We need an airtight enclosure for a 15x11x3 mm speaker in a crowded indoor device, with at least 0.7 cm³ of air behind it.

Coordinates are from the screen's centre, X right, Y up, Z forward from the back. The speaker faces left, its front at X -29.7, its centre at Y 15.7, Z 10.4, long side along Y. A screw post, 6.1 across, stands at X -21, Y 20.5. A board at Z 12.4 to 13.4 has its edge at X -18.2, with a tab to X -23.9 between Y 17.6 and 23.4. A camera, 8.5 square at X -24, Y 28.8, has its back at Z 11.8 and must not be loaded, only caught if it slips.

A housing rail bears on the box at X -24.3, Y 7.1 to 8.1; ribs support it at Z 3.8 and pads at Z 17.1. Within 22.5 mm of the screen's centre, the screen's seat reaches back to Z 15.5. Two 0.6 mm leads leave at the lower end. A separate lid may close the end at Y 32.6; a 1 mm vent in it, under a fine mesh, is the one opening allowed, and evens out the air's pressure. Make 20,000 a year.

No single block of 0.7 cm³ fits, because the post and the board's tab stand in the middle. I split the air into two chambers and join them by a passage between post and speaker.

One chamber bulges out behind the speaker to X -18.5, 0.3 mm short of the board. The other lies under the camera, with its top at Z 11.6, so it catches the camera after 0.2 mm but doesn't press on it. Together they hold about 0.8 cm³.

It is moulded in ABS, which glues well, with 1.1 mm walls. The speaker's seat and the air behind it open to the left. The camera-side chamber opens at its end, so that takes one slide, and the lid closes it.

The speaker rests on a 0.6 mm ledge, and a flared rim takes the bead of glue. The lead slot is open to that rim, so leads with their plug already on can be laid in and sealed.

The model, in FreeCAD:

```python
"""Speaker box. The speaker's closed box; its stool also backs up the camera, which it doesn't touch."""

import math
import FreeCAD as App
import Part
from FreeCAD import Vector

PIN_DRAFT = 0.6
FIT = 0.1  # play between mouldings
ROOT_R = 0.4
CAMERA_Z = 11.8
SPEAKER_Y, SPEAKER_Z, SPEAKER = 15.7, 10.4, (15, 11, 3)
BOX_X, BOX_DEEP, BOX_WALL, SPEAKER_LEDGE = -29.7, 5.4, 1.1, 0.6
BOX = (SPEAKER[0] + 2 * BOX_WALL, SPEAKER[1] + 2 * BOX_WALL)
BOX_BACK, BOX_Z = BOX_X + BOX_DEEP, SPEAKER_Z - BOX[1] / 2
BULGE = ((BOX_BACK, -18.5), (8.3, 17.2), (4.4, 15.2))
STOOL = ((-28.1, -18.6), (23.9, 32.6), (BOX_Z, CAMERA_Z - 0.2))  # behind the camera
LEAD_SLOT_Z = 6.8
LEAD_SLOT = (4.2, 1.8)


def from_below(x, y, z):
    """A placement that looks into the bottom."""
    return App.Placement(Vector(x, y, z), App.Rotation(Vector(1, 0, 0), -90))


def from_front(x, y, z):
    """A placement with its width along y, its height along z and its depth along x."""
    return App.Placement(Vector(x, y, z), App.Rotation(Vector(1, 1, 1), 120))


def middle(span):
    return (span[0] + span[1]) / 2


def extent(span):
    return span[1] - span[0]


def outline(width, height, radius, z=0):
    """A centred rectangle, with round corners if it has a radius."""
    x, y = width / 2, height / 2
    if radius == 0:
        return Part.makePolygon([Vector(-x, -y, z), Vector(x, -y, z), Vector(x, y, z), Vector(-x, y, z), Vector(-x, -y, z)])
    u, v = x - radius, y - radius
    up = Vector(0, 0, 1)
    return Part.Wire([
        Part.makeLine(Vector(x, -v, z), Vector(x, v, z)),
        Part.makeCircle(radius, Vector(u, v, z), up, 0, 90),
        Part.makeLine(Vector(u, y, z), Vector(-u, y, z)),
        Part.makeCircle(radius, Vector(-u, v, z), up, 90, 180),
        Part.makeLine(Vector(-x, v, z), Vector(-x, -v, z)),
        Part.makeCircle(radius, Vector(-u, -v, z), up, 180, 270),
        Part.makeLine(Vector(-u, -y, z), Vector(u, -y, z)),
        Part.makeCircle(radius, Vector(u, -v, z), up, 270, 360),
    ])


def block(placement, width, height, radius, amount, taper=0):
    """A rectangular block that narrows by the taper, away from its placement."""
    profile = outline(width, height, radius)
    if taper:
        inset = abs(amount) * math.tan(math.radians(taper))
        end_radius = radius - inset if radius else 0
        end = outline(width - 2 * inset, height - 2 * inset, end_radius, amount)
        solid = Part.makeLoft([profile, end], True, True)
    else:
        solid = Part.Face(profile).extrude(Vector(0, 0, amount))
    solid.Placement = placement
    return solid


CHAMBER = (extent(STOOL[0]) - 2 * BOX_WALL, extent(STOOL[2]) - 2 * BOX_WALL)
STOOL_END = from_below(middle(STOOL[0]), STOOL[1][1], middle(STOOL[2]))


def stool_room():
    """The chamber behind the camera, and the passage that leads from it to the speaker's back."""
    floor = STOOL[1][0] + BOX_WALL
    room = block(STOOL_END, *CHAMBER, 0.6, floor - STOOL[1][1], PIN_DRAFT)
    room = room.makeFillet(ROOT_R, [e for e in room.Edges if abs(e.CenterOfMass.y - floor) < 1e-4])
    passage_end = SPEAKER_Y + SPEAKER[0] / 2 - 2 * SPEAKER_LEDGE
    passage = Part.makeBox(
        BOX_DEEP - SPEAKER[2] - BOX_WALL,
        floor + ROOT_R - passage_end,
        CHAMBER[1] - 1,
        Vector(BOX_X + SPEAKER[2], passage_end, middle(STOOL[2]) + 0.3 - (CHAMBER[1] - 1) / 2),
    )
    return room.fuse(passage).removeSplitter()


def speaker_room():
    """The speaker's seat, the air behind it, and the slot for its leads."""
    ledge, inner = BOX_X + SPEAKER[2], [size - 2 * SPEAKER_LEDGE for size in SPEAKER[:2]]
    back = BULGE[0][1] - BOX_WALL
    room = block(
        from_front(ledge, middle(BULGE[1]), middle(BULGE[2])),
        extent(BULGE[1]) - 2 * BOX_WALL, extent(BULGE[2]) - 2 * BOX_WALL, 0.6,
        back - ledge, PIN_DRAFT,
    )
    room = room.makeFillet(ROOT_R, [e for e in room.Edges if abs(e.CenterOfMass.x - back) < 1e-4])
    on_ledge = from_front(ledge, SPEAKER_Y, SPEAKER_Z)
    air = block(on_ledge, *inner, 0.5, BOX_DEEP - SPEAKER[2] - BOX_WALL)
    seat = block(on_ledge, SPEAKER[0] + FIT, SPEAKER[1] + FIT, 1, -SPEAKER[2])
    # lead-in, which takes the bead of glue
    lead_in = block(from_front(BOX_X + 0.3, SPEAKER_Y, SPEAKER_Z), SPEAKER[0] + FIT, SPEAKER[1] + FIT, 1, -0.3, -30)
    lead_slot = Part.makeBox(
        LEAD_SLOT[0], BOX_WALL + 2 * SPEAKER_LEDGE, LEAD_SLOT[1],
        Vector(BOX_X, SPEAKER_Y - BOX[0] / 2, LEAD_SLOT_Z - LEAD_SLOT[1] / 2),
    )
    return room.multiFuse([air, seat, lead_in, lead_slot]).removeSplitter()


box = block(from_front(BOX_BACK, SPEAKER_Y, SPEAKER_Z), *BOX, 1, -BOX_DEEP, PIN_DRAFT)
bulge = block(
    from_front(BOX_BACK, middle(BULGE[1]), middle(BULGE[2])),
    extent(BULGE[1]), extent(BULGE[2]), 1, extent(BULGE[0]), PIN_DRAFT,
)
box = box.fuse(bulge).removeSplitter()
for end in STOOL[0]:
    stool = block(
        from_front(BOX_BACK, middle(STOOL[1]) + 0.5, middle(STOOL[2])),
        extent(STOOL[1]) + 1, extent(STOOL[2]), 0, end - BOX_BACK, PIN_DRAFT,
    )
    box = box.fuse(stool).removeSplitter()
box = box.cut(Part.makeBox(20, 5, 20, Vector(BOX_X - 1, STOOL[1][1], BOX_Z - 1)))
box = box.cut(speaker_room()).cut(stool_room())

result = box.removeSplitter()
Part.show(result)
```
